- Stiffens the thin rear slope of a robot's cover from inside, where people strike the emergency stop and plug in a drain hose.
- Cover: ABS, 2.7 thick; the flat is about 125 wide at its foot and 136 along the slope.
- Datum: midway between the two switches; x across, y up the slope.
- Emergency stop at x = −36 and power button at x = +36: Ø22 threaded bodies in 22.3 holes, clamped by nuts up to 29 across.
- Drain coupling at (0, −40): M18 thread in an 18.5 hole, nut 22 across flats.
- Load: a palm strike on the stop, taken as 200 N.
- Wiped with disinfectant; 300 robots a year, one each.

A formed 2.7 mm wall would give under a palm. A second layer of 3 mm, cemented over its whole face, makes 5.7 mm, and bending stiffness rises by (5.7 / 2.7)³, about nine times. ABS sheet is the choice because solvent cement joins it to the ABS cover as one wall. It is flat, so the laser cuts it complete.

The main field is 112 x 56 mm with 8 mm corners, which leaves 5.5 mm beyond the stop's nut. A 40 mm square patch reaches down round the drain coupling, so one plate serves all three fittings and stays within the flat.

The holes are 22.8 and 19 mm, half a millimetre larger than the cover's. The cover's holes then locate the fittings, and a plate cemented slightly off doesn't block them.

The model, in FreeCAD:

```python
"""Switch plate. It doubles the shoulder's wall where a palm strikes the emergency stop, and under the drain's coupling."""

import FreeCAD as App
import Part
from FreeCAD import Vector

SKIN_T = 3
SWITCH_X = 36
SWITCH_HOLE = 22.3
SWITCH_PLATE, DRAIN_Y, DRAIN_THREAD = (112, 56), -40, 18  # the drain's coupling lies below the switches


def rounded_plate(length, width, radius, y=0):
    box = Part.makeBox(length, width, SKIN_T, Vector(-length / 2, y - width / 2, 0))
    corners = [e for e in box.Edges if e.BoundBox.ZLength > SKIN_T / 2]
    return box.makeFillet(radius, corners)


plate = rounded_plate(*SWITCH_PLATE, 8)
plate = plate.fuse(rounded_plate(2 * DRAIN_THREAD + 4, 2 * DRAIN_THREAD + 4, 6, DRAIN_Y))

holes = [Part.makeCylinder(DRAIN_THREAD / 2 + 0.5, SKIN_T + 2, Vector(0, DRAIN_Y, -1))]
for x in (-SWITCH_X, SWITCH_X):
    holes.append(Part.makeCylinder(SWITCH_HOLE / 2 + 0.25, SKIN_T + 2, Vector(x, 0, -1)))
plate = plate.cut(holes).removeSplitter()

result = plate
Part.show(result)
```
